This middle layer of a splash-proof servo case, 40.5×21 and 7 high (all in mm, from the centre of its lower face), carries the lower ends of the shafts; 5,000 a year. It enters a 38.3×18.8 opening above (corner radius 9.2) and a 37.3×17.8 one below (5 bevels), where a 0.7 cord seals the seam and a lead's rubber sleeve stands up to z 0 from x 17.85 outward, passes M2 screws at (±18, ±8.25), and takes M1.6 screws for a board at z −0.9 at (−3.7, ±6.2), with the motor's two ears, 3.4 wide and 1 thick, clamped between board and case, and for a potentiometer, neck 4.5, face z 4.6, at (10, ±6.4). On the centreline it seats a 4×10×3 ball bearing at x 10, top z 8.6, under 251 N; 3.5 bushes at x −1.25, z 8.6 and x −10.25, z 13.3, the second inside a gear of 8.6 bore; and a 14.6 motor at x −10.85, up to z 7.6, whose 3.5 pinion at z 8.6 to 10 drives a 16.8 wheel on the first bush's axis.

The gear centres depend on this piece, so the bearing seat and both bush bores are milled in one set-up, from 6061-T6 bar that is then anodised. At 5,000 a year that avoids a casting die. The motor room, which sets the 9.6 mm centre of the motor's pinion and its wheel, opens below, so it takes a second set-up, located from those bores.

A plug rises 1.6 mm into the upper opening with 0.03 mm of play a side. Its groove squeezes a 0.6 mm rubber cord to 0.48 mm. A spigot below locates the cover and is the ledge for the board. It stops at x 16, clear of the lead's sleeve, and the groove round it squeezes the 0.7 mm cord to 0.55 mm.

The second bush sits almost over the motor, so it gets an 8 mm boss, 0.3 mm clear of the gear's bore. The boss is hollow under the bush for the pinion, and a window 1.4 mm high lets the wheel reach it.

The motor room ends 0.25 mm above the rotor and leaves a 0.75 mm roof. Between the motor room and the first bush's bore 0.5 mm of wall remains, and between the pinion's hollow and the second bush's bore 0.4 mm. The bearing is pressed in from above by 0.01 mm, and a relief keeps its inner ring free.

The model, in CadQuery:

```python
"""Middle case. Its lower face, the brief's z 0, is at z = 4 here; x and y are the same."""

import math
import cadquery as cq

CASE_L, CASE_W, CORNER_R = 40.5, 21, 1
LOWER_SEAM = 4
UPPER_SEAM = 11
EDGE = 0.2
LEAD_IN = 0.3
SCREW_PITCH = (36, 16.5)
SCREW_CLEAR = 2.2
MOTOR_PINION, FIRST_WHEEL = (0.3, 9, 0.45, 0.01), (0.3, 55, -0.45, 0.03)  # module, teeth, profile shift, thinning of the teeth; the centres need only the first two
FIRST_PINION, SECOND_WHEEL = (0.3, 14, 0.5, 0.02), (0.3, 46, -0.5, 0.02)
SECOND_PINION, THIRD_WHEEL = (0.4, 10, 0.4, 0.01), (0.4, 35, -0.4, 0.01)
THIRD_PINION, OUTPUT_WHEEL = (0.5, 11, 0.4, 0.01), (0.5, 34, -0.4, 0.01)
MESHES = [(MOTOR_PINION, FIRST_WHEEL), (FIRST_PINION, SECOND_WHEEL), (SECOND_PINION, THIRD_WHEEL), (THIRD_PINION, OUTPUT_WHEEL)]
CENTRES = [pinion[0] * (pinion[1] + wheel[1]) / 2 for pinion, wheel in MESHES]
OUTPUT_X = 10
MAIN_X = OUTPUT_X - CENTRES[3]
IDLER_X = MAIN_X - CENTRES[2]
MOTOR_X = MAIN_X - CENTRES[0]
MAIN_PIN_Z = 9.5
INSERT_D = 3.5
INSERT_HOLE = 2.6
SEAT_PRESS = 0.01
SLIP = 0.06
FLOOR = 12.6  # the deck of the middle case
POST_TOP, POST_D = 17.3, 8  # the second gear's boss, which bridges the motor pinion
LOWER_BEARING = (4, 10, 3)
LOWER_BEARING_Z = FLOOR - LOWER_BEARING[2]
RING_RELIEF = 0.1
WALL = 1.1
ROOM_R = 9.2
SMALL_POCKET_R = 2.1
ROOF = 1
LOWER_RELIEF_D = 7.5
GLAND = 0.48
GROOVE_W = 0.8
GROOVE_Z = 11.2
FACE_GLAND = 0.55
FACE_GROOVE_W = 1.1
COVER_WALL = 1.6
COVER_CORNER = 5
COVER_CORNER_R = 2.1
SPIGOT_END_X, BAY_WALL, BAY_X, BAY_TOP, DECK_POCKET, DECK_POCKET_AT = 16, 0.8, -1.8, 8.6, (6, 4.6), (1.4, 5.7)
PINION_ROOM_D, PINION_ROOM_TOP, WINDOW_X, WINDOW_H = 4.2, 14.3, -9.9, 1.4
SMALL_SCREW_D = 1.6
SMALL_TAP_DRILL = 1.25
BOARD_SCREW_X = -3.7
BOARD_SCREW_Y = 6.2
BOARD_THREAD = 4
BOARD_SCREW_HOLE = 4.7
BOARD_Z = 2.3
BOARD_T = 0.8
BOARD_TOP = BOARD_Z + BOARD_T
POT_EAR_Y = 6.4
POT_NECK_D = 4.5
POT_THREAD = 2.6
POT_SCREW_HOLE = 3.2
MOTOR_D, MOTOR_ROOM_TOP = 14.6, 11.85
EAR_T = 1
EAR_W = 3.4
BASE_TOP = BOARD_TOP + EAR_T
SCREW_PLACES = [(i * SCREW_PITCH[0] / 2, j * SCREW_PITCH[1] / 2) for i in (-1, 1) for j in (-1, 1)]
BOARD_SCREW_PLACES = [(BOARD_SCREW_X, j * BOARD_SCREW_Y) for j in (-1, 1)]
POT_SCREW_PLACES = [(OUTPUT_X, j * POT_EAR_Y) for j in (-1, 1)]
PIN_PLACES = [(MAIN_X, 0), (IDLER_X, 0)]
LOWER_INSERT_HOLES = [((MAIN_X, 0), FLOOR, MAIN_PIN_Z), ((IDLER_X, 0), POST_TOP, POST_TOP - INSERT_HOLE)]  # place, mouth and floor
OUTPUT_AT, MOTOR_AT = [(OUTPUT_X, 0)], [(MOTOR_X, 0)]


def rod(d, z0, z1, at):
    """A round boss or a flat-bottomed bore, at each place."""
    return cq.Workplane("XY", origin=(0, 0, z0)).pushPoints(at).circle(d / 2).extrude(z1 - z0)


def lead_in(d, z, way, place, size=LEAD_IN):
    """The chamfer at the mouth of a bore that opens upward (way 1) or downward (way -1) at z."""
    x, y = place
    return cq.Solid.makeCone(d / 2 + size, d / 2, size, cq.Vector(x, y, z), cq.Vector(0, 0, -way))


def rounded_block(length, width, radius, z0, z1, at=((0, 0),)):
    return (
        cq.Workplane("XY", origin=(0, 0, z0))
        .pushPoints(at)
        .rect(length, width)
        .extrude(z1 - z0)
        .edges("|Z")
        .fillet(radius)
    )


def gear_room(inset, z0, z1):
    return rounded_block(CASE_L - 2 * (WALL + inset), CASE_W - 2 * (WALL + inset), ROOM_R - inset, z0, z1)


def board_room(inset, z0, z1):
    """The pocket of the bottom cover, whose corners pass inside the case screws."""
    return (
        cq.Workplane("XY", origin=(0, 0, z0))
        .rect(CASE_L - 2 * (COVER_WALL + inset), CASE_W - 2 * (COVER_WALL + inset))
        .extrude(z1 - z0)
        .edges("|Z")
        .chamfer(COVER_CORNER - inset * (2 - math.sqrt(2)))
        .edges("|Z")
        .fillet(COVER_CORNER_R + BAY_WALL - inset)
    )


def bay(z0, z1):
    keep = cq.Workplane("XY").box(CASE_L, 2 * CASE_W, 2 * CASE_L, centered=(False, True, True)).translate((BAY_X, 0, 0))
    return board_room(BAY_WALL, z0, z1).intersect(keep).edges("|Z and <X").fillet(COVER_CORNER_R)


def ear_pocket(z0, z1):
    x0, x1 = BOARD_SCREW_X - EAR_W, BAY_X + 2 * COVER_CORNER_R
    width = CASE_W - 2 * (COVER_WALL + BAY_WALL)
    return rounded_block(x1 - x0, width, COVER_CORNER_R, z0, z1, [((x0 + x1) / 2, 0)])


def deck_pockets(z0, z1):
    x, y = DECK_POCKET_AT
    return rounded_block(*DECK_POCKET, SMALL_POCKET_R, z0, z1, [(x, -y), (x, y)])


case = rounded_block(CASE_L, CASE_W, CORNER_R, LOWER_SEAM, UPPER_SEAM).faces("|Z").edges().chamfer(EDGE)

# The plug pilots the upper case, and carries the upper seam seal
case = case.union(gear_room(SLIP / 2, UPPER_SEAM, FLOOR).faces(">Z").edges().chamfer(EDGE))
groove = GROOVE_Z, GROOVE_Z + GROOVE_W
case = case.cut(gear_room(-EDGE, *groove).cut(gear_room(GLAND, *groove)))

# The spigot pilots the bottom cover, and is the ledge that the board is screwed against
spigot = board_room(SLIP / 2, BOARD_TOP, LOWER_SEAM).faces("<Z").edges().chamfer(EDGE)
spigot = spigot.cut(
    cq.Workplane("XY")
    .box(CASE_W, CASE_W, LOWER_SEAM - BOARD_TOP, centered=(False, True, False))
    .translate((SPIGOT_END_X, 0, BOARD_TOP))
)
case = case.union(spigot)
face_groove = LOWER_SEAM, LOWER_SEAM + FACE_GLAND
case = case.cut(board_room(SLIP / 2 - FACE_GROOVE_W, *face_groove).cut(board_room(SLIP / 2, *face_groove)))

# Idler boss, with the window through which the first wheel reaches the motor pinion
case = case.union(rod(POST_D, FLOOR, POST_TOP, PIN_PLACES[1:]).faces(">Z").edges().chamfer(EDGE))
case = case.cut(
    cq.Workplane("XY")
    .box(POST_D, POST_D, WINDOW_H, centered=(False, True, False))
    .translate((WINDOW_X, 0, FLOOR))
)

# Seat of the lower output bearing, with the potentiometer's pilot under it
case = (
    case.cut(rod(LOWER_BEARING[1] - SEAT_PRESS, LOWER_BEARING_Z, FLOOR, OUTPUT_AT))
    .cut(lead_in(LOWER_BEARING[1], FLOOR, 1, OUTPUT_AT[0]))
    .cut(rod(LOWER_RELIEF_D, LOWER_BEARING_Z - RING_RELIEF, LOWER_BEARING_Z, OUTPUT_AT))
    .cut(rod(POT_NECK_D, BAY_TOP, LOWER_BEARING_Z, OUTPUT_AT))
)

# Motor room and electronics bay
case = (
    case.cut(rod(MOTOR_D + SLIP, BOARD_TOP, MOTOR_ROOM_TOP, MOTOR_AT))
    .cut(lead_in(MOTOR_D + SLIP, BOARD_TOP, -1, MOTOR_AT[0], EDGE / 2))
    .cut(rod(PINION_ROOM_D, MOTOR_ROOM_TOP, PINION_ROOM_TOP, MOTOR_AT))
    .cut(ear_pocket(BOARD_TOP, BASE_TOP))
    .cut(bay(BOARD_TOP, BAY_TOP))
    .cut(deck_pockets(BAY_TOP, FLOOR - ROOF))
    .cut(lead_in(POT_NECK_D, BAY_TOP, -1, OUTPUT_AT[0], EDGE))
)

# Holes
for place, mouth, floor in LOWER_INSERT_HOLES:
    case = case.cut(rod(INSERT_D, floor, mouth, [place])).cut(lead_in(INSERT_D, mouth, 1, place, EDGE))
case = (
    case.cut(rod(SCREW_CLEAR, LOWER_SEAM, UPPER_SEAM, SCREW_PLACES))
    .cut(rod(SMALL_SCREW_D, BAY_TOP, BAY_TOP + POT_THREAD, POT_SCREW_PLACES))
    .cut(rod(SMALL_TAP_DRILL, BAY_TOP, BAY_TOP + POT_SCREW_HOLE, POT_SCREW_PLACES))
    .cut(rod(SMALL_SCREW_D, BASE_TOP, BASE_TOP + BOARD_THREAD, BOARD_SCREW_PLACES))
    .cut(rod(SMALL_TAP_DRILL, BASE_TOP, BASE_TOP + BOARD_SCREW_HOLE, BOARD_SCREW_PLACES))
)

result = case
```
